A humanoid robot holds trays on steel inside its arms. This part is the left arm's outer skin from shoulder to wrist, elbow bent at a right angle; 300 a year.

Datum: heights from the floor; x left and y to the rear from the body's axis.
- Shoulder: bonded to an oval flat on the torso, about 200 high and 120 deep, that passes x 137 at height 1,000 and leans 4 degrees. Two M4 screws come through it at y 42, height 1,080, and y -26, height 1,125.
- A steel bar, 24 x 12, enters at the shoulder and runs down to the elbow. The torso's openings for it and for its cables are a slot at y 3 to 23, heights 1,014 to 1,186, and a 14 mm hole at y -24, height 1,075.
- A 25 mm square tube enters at the wrist, y -215, along x 177, height 877.5. Keep 3 clear of it.
- A hand shell is bonded on at the wrist, with two 3 mm pins at 21 each side of the tube's axis.
- A 10 mm spacer rises from the tube at y -160.
- A cable plug 9 mm across leaves on either side at y -196, height 872.
- No tray load. Wiped wet.

The skin is a bent tube that must show no seam, so it is moulded rotationally in PA6, 4 mm thick. The shoulder's openings are routed, and the wrist and small holes drilled in a jig.

Its first section copies the outline of the torso's flat, so the bond has no step to fill. From there the sections shrink through the elbow to 56 wide and 41 high at the wrist. That leaves room inside for the wall and for air round the 25 mm tube.

The end walls stay on and are only pierced. At the wrist this leaves a face for the hand's bond and for the two pins that locate it. The opening there is about 32 square, 3 to 4 clear of the tube all round, so the skin never carries the trays when it swells or shifts.

A 16 mm hole clears the spacer by 3 all round. Two 11 mm holes pass the plug. The screws bite in inserts, set in 5 mm holes.

The part in CadQuery (millimetres):

```python
"""Left arm."""

import math
import cadquery as cq

WALL = 4
WAIST = 928
NECK_TOP = 1282
TORSO_MID = 5
TORSO = [(WAIST, 99, -77, 87, 2.4, 2.8), (962, 115, -96, 93, 2.5, 3.3), (1000, 135, -121, 95, 2.5, 3.3), (1038, 144, -140, 96, 2.6, 3.3),
         (1075, 149, -146, 96, 2.6, 3.3), (1112, 153, -132, 96, 2.6, 3.3), (1150, 157, -103, 94, 2.6, 3.3), (1182, 160, -75, 80, 2.6, 3.0),
         (1200, 159, -62, 66, 2.4, 2.5), (1210, 143, -57, 59, 2.2, 2.2), (1217, 105, -55, 56, 2.0, 2.0), (1226, 68, -53, 54, 2.0, 2.0),
         (1242, 53, -51, 53, 2.0, 2.0), (1262, 52, -51, 53, 2.0, 2.0), (NECK_TOP, 52, -51, 53, 2.0, 2.0)]
ARMPIT, SEAM_LEAN = (137, 0, 1000), 4
SEAM = cq.Plane(ARMPIT, (0, 1, 0), (math.cos(math.radians(SEAM_LEAN)), 0, -math.sin(math.radians(SEAM_LEAN))))
ARM_X, FOREARM_Z, WRIST = 177, 877.5, -215
WRIST_PLAY, WRIST_PIN, WRIST_PIN_X = 3.5, (3, 8), 21  # the shells stand clear of the steel inside them
SHOULDER_HOLES = [(42, 1080), (-26, 1125)]  # y, z of the screws that locate and clamp an arm's bond
SHOULDER = [(138.5, 1005, 176, 1202, -54, 64), (139.5, 1001, 199, 1186, -53, 63), (140.5, 997, 211, 1158, -53, 62), (141.5, 992, 215, 1110, -51, 61),
            (142, 985, 215, 1050, -46, 59), (142, 974, 214, 995, -41, 57), (142, 952, 213, 955, -37, 55)]
FOREARM = [(35, -38, 929, 54, 910), (35, -44, 917, 45, 866), (34, -53, 912, 8, 843), (33, -72, 910, -50, 845), (31, -120, 907, -120, 847),
           (29, -170, 902, -170, 852), (28, WRIST, 898, WRIST, 857)]
EXIT_WAY, EXIT_HOLE = (-196, 872), 11  # y, z where a cable leaves on either side; the hole passes a three-pole JST PH plug, 9 across its corners
SPACER_Y = (-160, -255)
SPACER_HOLE = 16
BAR_Z = 1100
CORE_SLOT = (1014, 1186, 3, 23)
ARM_WAY = (-24, 1075, 14)
TUBE = 25
TUBE_R = 4
SIDES = (1, -1)  # left, right


def totals(steps):
    """The running totals of the steps, from 0."""
    out = [0]
    for step in steps:
        out.append(out[-1] + step)
    return out


def eased(rows, count, pace):
    """Rows at even steps, on curves that pass through the given ones and never overshoot them. pace: the distance between two rows."""
    steps = [pace(a, b) for a, b in zip(rows, rows[1:])]
    rates = [[(v - u) / h for u, v in zip(a, b)] for a, b, h in zip(rows, rows[1:], steps)]
    slopes = [rates[0], *([3 * (g + h) / ((2 * h + g) / p + (2 * g + h) / q) if p * q > 0 else 0 for p, q in zip(a, b)]
                          for a, b, g, h in zip(rates, rates[1:], steps, steps[1:])), rates[-1]]
    starts, out = totals(steps), []
    for i in range(count):
        s = i * starts[-1] / (count - 1)
        k = min(sum(start <= s for start in starts), len(steps)) - 1
        t, h = (s - starts[k]) / steps[k], steps[k]
        out.append([(1 + 2 * t) * (1 - t) ** 2 * a + t * (1 - t) ** 2 * h * p + t * t * (3 - 2 * t) * b + t * t * (t - 1) * h * q
                    for a, b, p, q in zip(rows[k], rows[k + 1], slopes[k], slopes[k + 1])])
    return out


def spaced(loop, count=48):
    """Points at even steps along a closed run of points."""
    loop = [*loop, loop[0]]
    run = totals(math.dist(a, b) for a, b in zip(loop, loop[1:]))
    out = []
    for k in range(count):
        s = run[-1] * k / count
        i = sum(start <= s for start in run) - 1
        t = (s - run[i]) / (run[i + 1] - run[i])
        out.append(cq.Vector(*(a + (b - a) * t for a, b in zip(loop[i], loop[i + 1]))))
    return out


def ring(centre, side, first, second, full=(2, 2)):
    """A section round centre: it starts at the end of the vector first, passes side, and reaches second half way round."""
    loop = []
    for k in range(480):
        c, s = math.cos(math.tau * k / 480), math.sin(math.tau * k / 480)
        reach, n = (first, full[0]) if c > 0 else (second, full[1])
        r = (abs(c) ** n + abs(s) ** n) ** (-1 / n)
        loop.append([o + r * (abs(c) * u + s * v) for o, u, v in zip(centre, reach, side)])
    return spaced(loop)


def upright(rows, mid, count):
    """The level sections of the torso."""
    rows = eased(rows, count, lambda a, b: math.hypot(b[0] - a[0], max(abs(v - u) for u, v in zip(a[1:4], b[1:4]))))
    return [ring((0, mid, z), (-w, 0, 0), (0, back - mid, 0), (0, front - mid, 0), full[::-1]) for z, w, front, back, *full in rows]


def normals_of(rings):
    """The outward normal of the surface at each point of its sections."""
    out = []
    for i, points in enumerate(rings):
        ahead = [b - a for a, b in zip(rings[max(i - 1, 0)], rings[min(i + 1, len(rings) - 1)])]
        around = [b - a for a, b in zip(points[-1:] + points, points[1:] + points[:1])]
        out.append([r.cross(a).normalized() for r, a in zip(around, ahead)])
    return out


def lofted(rings):
    """A smooth solid through the sections. It is lofted through its lengthwise lines, so that it cannot twist in a bend."""
    rails = [cq.Wire.assembleEdges([cq.Edge.makeSpline(list(line), parameters=list(range(len(rings))))])
             for line in zip(*[[*r, r[0]] for r in rings])]
    side = cq.Solid.makeLoft(rails).Faces()[0]
    ends = [cq.Face.makeFromWires(cq.Wire.assembleEdges([e])) for e in side.Edges() if (e.startPoint() - e.endPoint()).Length < 0.01]
    return cq.Solid.makeSolid(cq.Shell.makeShell([side, *ends]))


def shoulder_face():
    """The face of the torso that the left arm is bonded to."""
    parts = lofted(upright(TORSO, TORSO_MID, 44)).split(cq.Face.makePlane(basePnt=SEAM.origin, dir=SEAM.zDir))
    torso = max(parts.Solids(), key=lambda part: part.Volume()).clean()
    return cq.Workplane(obj=torso).faces("%PLANE").faces(">X").val()


def arm_rings():
    """The left arm's sections. The first is the outline of the torso's shoulder face, so that the two meet without a step."""
    face = shoulder_face()
    loop = [p.toTuple() for p in face.outerWire().positions([k / 400 for k in range(400)])]
    low = min(range(400), key=lambda k: loop[k][2] + abs(loop[k][1] - TORSO_MID))
    loop = loop[low:] + loop[:low]
    root, box = spaced(loop if loop[50][1] > loop[-50][1] else loop[:1] + loop[:0:-1]), face.BoundingBox()
    # middle, half size toward the body, half size toward the back
    rows = [((x0 + x1) / 2, (front + back) / 2, (z0 + z1) / 2, (x0 - x1) / 2, 0, (z0 - z1) / 2, 0, (back - front) / 2, 0)
            for x0, z0, x1, z1, front, back in [(box.xmin, box.zmin, box.xmax, box.zmax, box.ymin, box.ymax), *SHOULDER]]
    rows += [(ARM_X, (y0 + y1) / 2, (z0 + z1) / 2, -w, 0, 0, 0, (y1 - y0) / 2, (z1 - z0) / 2) for w, y0, z0, y1, z1 in FOREARM]
    tips = lambda r: [[r[i] + s * r[i + k] for i in range(3)] for k in (3, 6) for s in SIDES]
    rings = [ring(r[:3], r[6:], r[3:6], [-v for v in r[3:6]]) for r in eased(rows, 40, lambda a, b: max(map(math.dist, tips(a), tips(b))))]
    return [[p + (a - b) * max(0, 1 - i / 8) ** 2 for p, a, b in zip(points, root, rings[0])] for i, points in enumerate(rings)]


def arm_room(rings):
    """The hollow in the arm: each lengthwise line lies a wall further in, and ends a wall short of the shoulder and of the wrist."""
    lines, normals = [], normals_of(rings)
    for root, *line in zip(normals[0], *[[p - n * WALL for p, n in zip(points, row)] for points, row in zip(rings, normals)]):
        heights = [SEAM.toLocalCoords(p).z - WALL for p in line]
        k = next(k for k, height in enumerate(heights) if k and height > 0)
        start = k - heights[k] / (heights[k] - heights[k - 1])
        steps = [divmod(i + start * max(0, 1 - i / 10), 1) for i in range(len(line) - 1)]
        end = line[-1] + (line[-2] - line[-1]) * ((WRIST + WALL - line[-1].y) / (line[-2].y - line[-1].y))
        lines.append([*(line[int(i)] + (line[int(i) + 1] - line[int(i)]) * t for i, t in steps), end])
        lean = root.dot(SEAM.zDir)
        lines[-1][0] -= (root - SEAM.zDir * lean) * max((1 + lean) ** 2 / 2, -1.4 * lean)  # the melt fills a sharp corner
    return lofted(list(zip(*lines)))


def make_left_arm():
    rings = arm_rings()
    arm = cq.Workplane(obj=lofted(rings)).cut(cq.Workplane(obj=arm_room(rings)))

    # The slot for the arm's core and the hole for its cables
    (low, high, front, rear), (y, z, d) = CORE_SLOT, ARM_WAY
    shoulder = cq.Plane((ARMPIT[0] + 6, 0, BAR_Z), (0, 1, 0), SEAM.zDir)
    slot = cq.Sketch().rect(rear - front, high - low).vertices().fillet(5)
    arm = arm.cut(cq.Workplane(shoulder).center((front + rear) / 2, (low + high) / 2 - BAR_Z).placeSketch(slot).extrude(8, both=True))
    arm = arm.cut(cq.Workplane(shoulder).center(y, z - BAR_Z).circle(d / 2).extrude(8, both=True))

    arm = arm.cut(cq.Workplane("XY", origin=(ARM_X, SPACER_Y[0], FOREARM_Z)).circle(SPACER_HOLE / 2).extrude(40))
    screws = [(y, z - ARMPIT[2]) for y, z in SHOULDER_HOLES]
    arm = arm.cut(cq.Workplane(SEAM).workplane(offset=-2).pushPoints(screws).circle(5 / 2).extrude(WALL + 4))

    corner = TUBE / 2 - TUBE_R
    wrist_holes = [([(s * corner, t * corner) for s in SIDES for t in SIDES], 2 * (TUBE_R + WRIST_PLAY)),
                   ([(0, 0)], TUBE + 2 * WRIST_PLAY + 1),
                   ([(s * WRIST_PIN_X, 0) for s in SIDES], WRIST_PIN[0] + 0.1)]
    for points, d in wrist_holes:
        arm = arm.cut(cq.Workplane("XZ", origin=(ARM_X, WRIST + WALL + 2, FOREARM_Z)).pushPoints(points).circle(d / 2).extrude(WALL + 4))

    return arm.cut(cq.Workplane("YZ", origin=(ARM_X, *EXIT_WAY)).circle(EXIT_HOLE / 2).extrude(40, both=True))


result = make_left_arm()
```
